This foot carries a slewing welding arm and takes in its cables. Heights are from the floor, positions from the slewing axis, x forward.
- Floor: four M16 anchors on a 260 mm square; 12 mm dowels at x 100, y ±136.
- Reducer: fixed 150 mm pilot seated at 124 mm, nine M10 screws from below on a 120 mm circle. Its case, up to 222 mm across, turns above 132 mm. Old grease leaves it downward at radius 60, 80° from x.
- A fixed 64 mm cable tube stands on the axis.
- The turret turns above 172 mm. Its 20 mm stop pin hangs down to 157 mm at radius 123; slewing must end just past ±170°.
- Socket plate: upright at x −270, centred 66 mm up; M5 screws at y ±116 and 0, each 51 mm above and below centre.
- Slewing zero: a 5 mm gauge pin passes from the turret into a reamed hole in the rim, at radius 143, −51° from x.
- Cables and earth: M5 threads that face down at 104 mm, for a tie post at x −124, y 0 and an earth lug at x −84, y 84; an M8 thread in the foot at x −98, y 138 for the site's earth lead.
- Loads: 1,600 N m overturning, 1,225 N m about the axis.
- Grease and water must drain. 4,000 a year.

The base stands still, so weight matters less than price and stiffness: grey iron, sand-cast over one core. The overturning moment pulls 1,600 / (2 × 0.26) = 3.1 kN on each of two anchors, or up to 1,600 / (0.26 × √2) = 4.4 kN on one when the arm leans over a corner, which a 300 mm square foot, 16 mm thick at the anchors, spreads into the walls.

A deck divides the casting. Below it is a cable room, open at the floor, so the reducer's screws go in from underneath; the deck is 16 mm thick under the reducer. Above it is a well that hides the turning case. The round wall is 9 mm thick below the deck and about 6 mm round the well; the box behind it is mostly 6 mm.

The stop is a cast block, about 14 mm wide where the pin meets it, at the back of the well. Pin and block meet at about 172°, and nothing shows outside. Eight 6.6 mm holes drain the well into the cable room. That room's rim stands flush on the floor and, closed all round, would keep grease and water under the base. A cast slot, about 10 mm wide and 5 mm high, therefore lets them out through the underside of the front wall, which is 9 mm thick at y 0. A long radial drilling inside the deck meets the grease hole and brings old grease out to a threaded port in the side.

CAD program (build123d, mm):

```python
"""Base."""

import math
from dataclasses import dataclass
from functools import cache
from build123d import *

def top(z, x=0, y=0):
    return Plane((x, y, z), (1, 0, 0), (0, 0, 1))


def under(z, x=0, y=0):
    return Plane((x, y, z), (1, 0, 0), (0, 0, -1))


def front(x, y=0, z=0):
    return Plane((x, y, z), (0, 1, 0), (1, 0, 0))


def rear(x, y=0, z=0):
    return Plane((x, y, z), (0, 1, 0), (-1, 0, 0))


def polar(r, angle):
    return r * math.cos(math.radians(angle)), r * math.sin(math.radians(angle))


def ring(circle, count, start=None):
    """A bolt circle; it straddles x unless it starts elsewhere."""
    return [polar(circle / 2, (180 / count if start is None else start) + 360 * k / count) for k in range(count)]


def grid(w, h, x=0, y=0):
    return [(x + i * w / 2, y + j * h / 2) for i, j in ((1, 1), (-1, 1), (-1, -1), (1, -1))]


def flip(points):
    """The same points, seen from the mating face."""
    return [(u, -v) for u, v in points]


def corners(x0, x1, y0, y1, r):
    return [(x1 - r, y1 - r, r), (x0 + r, y1 - r, r), (x0 + r, y0 + r, r), (x1 - r, y0 + r, r)]


def contour(circles, inset=0):
    """The face inside a band laid anticlockwise round circles (x, y, r); a negative r is a hollow."""
    circles = [(Vector(x, y), r - inset) for x, y, r in circles]
    normals = [math.atan2((b - a).Y, (b - a).X) - math.acos((ra - rb) / (b - a).length) for (a, ra), (b, rb) in zip(circles, circles[1:] + circles[:1])]
    on = lambda k, angle: circles[k][0] + Vector(math.cos(angle), math.sin(angle)) * circles[k][1]
    edges = []
    for k, (_, r) in enumerate(circles):
        a, b = normals[k - 1], normals[k]
        turn = (b - a) % math.tau if r > 0 else -((a - b) % math.tau)
        edges += [Edge.make_three_point_arc(on(k, a), on(k, a + turn / 2), on(k, b)), Edge.make_line(on(k, b), on((k + 1) % len(circles), b))]
    return Face(Wire(edges))


def pad(circles, plane, height, taper=2, edge=0, inset=0):
    """A contour raised from a plane with draft, its far edge rounded."""
    with BuildPart() as raised:
        extrude(contour(circles, inset), amount=height, dir=(0, 0, 1))
        if taper:
            draft(raised.faces().sort_by(Axis.Z)[1:-1], Plane.XY, taper)
        if edge:
            fillet(raised.faces().sort_by(Axis.Z)[-1].edges(), edge)
    return plane * raised.solid()


def boss(plane, d, height, taper=0, edge=0):
    """A round boss on a plane, with draft, its far edge rounded."""
    tip = d / 2 - height * math.tan(math.radians(taper))
    solid = Solid.make_cone(d / 2, tip, height) if taper else Solid.make_cylinder(d / 2, height)
    return plane * (solid.fillet(edge, [solid.edges().sort_by(Axis.Z)[-1]]) if edge else solid)


def spun(points, plane=Plane.XY):
    """A profile of (r, z) revolved about the plane's normal; a third number rounds that corner."""
    face = Face(Wire.make_polygon([(p[0], 0, p[1]) for p in points]))
    for r, z, radius in (p for p in points if len(p) == 3):
        face = face.fillet_2d(radius, [face.vertices().sort_by_distance((r, 0, z))[0]])
    return plane * Solid.revolve(face, 360, Axis.Z)


def blend(solid, radius):
    """Adds a solid to the part, with a fillet where the two meet."""
    add(solid)
    fillet(edges(Select.NEW), radius)


def remove(*solids):
    add(list(solids), mode=Mode.SUBTRACT)


METRIC = {3: (0.5, 3.4, 5.5, 2.5, 6), 4: (0.7, 4.5, 7, 3, 8), 5: (0.8, 5.5, 8.5, 4, 10), 6: (1, 6.6, 10, 5, 11), 8: (1.25, 9, 13, 6, 15), 10: (1.5, 11, 16, 8, 18), 12: (1.75, 13.5, 18, 10, 20)}
CENTRE = ((0, 0),)
DRILL_POINT, JIG_POINT = 140, 118


@dataclass
class Seat:
    """A round seat, recess or spot face, from above its plane to a depth below it. cored: the hole that is there before."""
    at: Plane
    d: float
    depth: float = 0
    points: tuple = CENTRE
    above: float = 4
    cored: float = 0
    lead: float = 0

    def solids(self):
        r = self.d / 2
        mouth = [(r, -self.lead), (r + self.lead + 0.5, 0.5), (r, 0.5)] if self.lead else []
        tool = spun([(0, -self.depth), (r, -self.depth), *mouth, (r, self.above + 1), (0, self.above + 1)])
        return [self.at * Pos(u, v) * tool for u, v in self.points]


@dataclass
class Holes:
    """Drilled holes. With thread, d is the thread's size and that is its depth; sink is the depth of a screw's counterbore, ream that of an H7 fit."""
    at: Plane
    d: float
    depth: float
    points: tuple = CENTRE
    thread: float = 0
    sink: float = 0
    above: float = 0
    pitch: float = 0
    ream: float = 0
    point: float = DRILL_POINT

    def __post_init__(self):
        self.pitch = self.pitch or (METRIC[self.d][0] if self.thread else 0)
        self.drill = round(self.d - self.pitch - 0.2 * bool(self.ream), 1)
        self.sink_d = next((m[4] for m in METRIC.values() if m[1] == self.d), 0)

    def solids(self):
        r, step = self.drill / 2, self.thread or self.sink or self.ream
        wide = (self.sink_d if self.sink else self.d) / 2
        mouth = [(r, -step)] * (0 < step < self.depth) + [(wide, -step)] * (step > 0)
        tool = spun([(0, -self.depth - r / math.tan(math.radians(self.point / 2))), (r, -self.depth), *mouth, (wide, self.above + 0.2), (0, self.above + 0.2)])
        return [self.at * Pos(u, v) * tool for u, v in self.points]


@dataclass
class Flat:
    """A milled face, w by h about its plane's origin."""
    at: Plane
    w: float
    h: float
    above: float = 4

    def solids(self):
        return [pad(corners(-self.w / 2, self.w / 2, -self.h / 2, self.h / 2, min(self.w / 2 - 1, self.h / 2 - 1, 10)), self.at, self.above + 1, 0)]


def reamed(at, d, depth, points=CENTRE):
    return Holes(at, d, depth + 1, points, ream=depth)


def tapped(at, size, thread, points=CENTRE, **more):
    return Holes(at, size, thread + 2.5 * (more.get("pitch") or METRIC[size][0]), points, thread, **more)


def clear(at, size, depth, points=CENTRE, **more):
    return Holes(at, METRIC[size][1], depth, points, **more)


def machine(cuts):
    for cut in cuts:
        remove(*cut.solids())


S_SEAT = 124
S_CARRIER_D = 150
S_CARRIER_HOLES = ring(120, 9)
S_TUBE_D = 64
S_ZERO_ANGLE, S_ZERO_R = -51, 143
ZERO_D = 5
S_ZERO = [polar(S_ZERO_R, S_ZERO_ANGLE)]
S_BUFFER_R = 123


def grease_port(plane, depth, thread=9):
    return Holes(plane, 10, depth, thread=thread, pitch=1, point=JIG_POINT)


STOCK = 2  # left on cast faces that are machined
FOOT, FOOT_HEIGHT, ANCHORS = 300, 16, grid(260, 260)  # four M16 anchors
BASE_DOWELS = [(100, 136), (100, -136)]  # 12 H7, which place the robot in its cell
BASE_D, BASE_TOP, BASE_WALL, BOX_WALL, BASE_DECK = 308, 169, 9, 6, 108
BOX_BACK, BOX_FRONT, BOX_HALF, BOX_TOP, NECK_HALF = -270, -156, 138, 134, 88
PLATE_FACE = rear(BOX_BACK, 0, 66)
PLATE_HOLES, BASE_TIE = grid(232, 102) + [(0, 51), (0, -51)], under(BASE_DECK - 4, -124)
BASE_EARTH, SITE_EARTH = under(BASE_DECK - 4, -84, 84), (-98, 138)
S_DRAIN_ANGLE, S_DRAIN_R, S_DRAIN_Z = 80, 60, 116  # the old grease leaves through the reducer's carrier and the deck
S_DRAIN, S_OUTLET = [polar(S_DRAIN_R, S_DRAIN_ANGLE)], Plane(Rot(0, 0, S_DRAIN_ANGLE) * front(151, 0, S_DRAIN_Z).location)


@cache
def base_skin():
    with BuildPart() as skin:
        add(boss(top(-STOCK), BASE_D, BASE_TOP + STOCK, 1.5, 2))
        add(pad(corners(BOX_BACK - 6, BOX_FRONT, -BOX_HALF, BOX_HALF, 22), top(-STOCK), BOX_TOP + STOCK, 1.5, 6))
        blend(pad(corners(BOX_BACK + 20, 0, -NECK_HALF, NECK_HALF, 20), top(-STOCK), BOX_TOP - 12, edge=8), 4)
        add(pad(corners(-FOOT / 2, FOOT / 2, -FOOT / 2, FOOT / 2, 16), top(-STOCK), FOOT_HEIGHT + 2 * STOCK, edge=3))
        split(bisect_by=PLATE_FACE, keep=Keep.BOTTOM)
    return skin.part


@cache
def base_rooms():
    """The cable room under the deck, with the window for the sockets, and the well round the S reducer."""
    w, floor = BOX_WALL, top(-STOCK)
    with BuildPart() as room:
        add(boss(floor, BASE_D - 2 * BASE_WALL, BASE_DECK, 1.5, 10))
        add(pad(corners(BOX_BACK + 30, 0, w - NECK_HALF, NECK_HALF - w, 14), floor, BOX_TOP - 19, edge=5))
        add(pad(corners(BOX_BACK + 10, BOX_FRONT - w, w - BOX_HALF, BOX_HALF - w, 16), floor, BOX_TOP + STOCK - w, 1.5, 4))
        remove(boss(top(BASE_DECK - STOCK), BASE_D - 2 * BASE_WALL, 20), *(boss(face.offset(-6), 24, 6 + STOCK, 10) for face in (BASE_TIE, BASE_EARTH)))
        add(pad(corners(-110, 110, -45, 45, 4), PLATE_FACE.offset(-20), 50, 0))
        add(pad(corners(BASE_D / 2 - 20, BASE_D / 2 + 10, -5, 5, 2), floor, 5 + STOCK))  # lets grease and water out under the front wall
    well = spun([(0, S_SEAT + 3), (BASE_D / 2 - 10, S_SEAT + 3, 5), (BASE_D / 2 - 10, BASE_TOP), (BASE_D / 2 - 13, BASE_TOP + 20), (0, BASE_TOP + 20)])
    well -= pad(corners(-BASE_D / 2, 8 - S_BUFFER_R, -8, 8, 4), top(S_SEAT), BASE_TOP - S_SEAT - 0.5, 1.5, 2)  # the stop of the S axis
    well -= boss(top(S_SEAT, *S_ZERO[0]), 16, BASE_TOP - S_SEAT, 1.5)
    return [room.part.fuse(well, boss(top(BASE_DECK - 10), S_TUBE_D - 6, 40))]


BASE_CUTS = [Flat(under(0, -60), 450, 320, 7), Seat(under(BASE_DECK), 160, cored=56), clear(under(BASE_DECK), 10, 22, flip(S_CARRIER_HOLES)),
             Seat(top(S_SEAT + 3), S_CARRIER_D, 3, cored=56, above=1, lead=0.5), Seat(top(S_SEAT), S_TUBE_D, 20, cored=56, above=0, lead=0.5),
             Seat(top(FOOT_HEIGHT), 32, points=ANCHORS), Holes(under(0), 18, 22, ANCHORS), reamed(under(0), 12, 21, BASE_DOWELS),
             Holes(top(S_SEAT), 8, S_SEAT - S_DRAIN_Z, S_DRAIN), reamed(top(BASE_TOP), ZERO_D, 10, S_ZERO),
             Seat(BASE_TIE, 20), tapped(BASE_TIE, 5, 9), Seat(BASE_EARTH, 20), tapped(BASE_EARTH, 5, 9),
             Seat(top(FOOT_HEIGHT, *SITE_EARTH), 20), tapped(under(0, *SITE_EARTH), 8, FOOT_HEIGHT + 5)]
BASE_DRAINS = ring(236, 8)  # let grease and water out of the well
BASE_JIG = [Holes(top(S_SEAT + 3), 6.6, 23, BASE_DRAINS), tapped(PLATE_FACE, 5, 12, PLATE_HOLES)]
BASE_PORTS = [grease_port(S_OUTLET, 89)]

with BuildPart() as base:
    add(base_skin())
    remove(*base_rooms())
    machine(BASE_JIG + BASE_CUTS + BASE_PORTS)

result = base.part
```
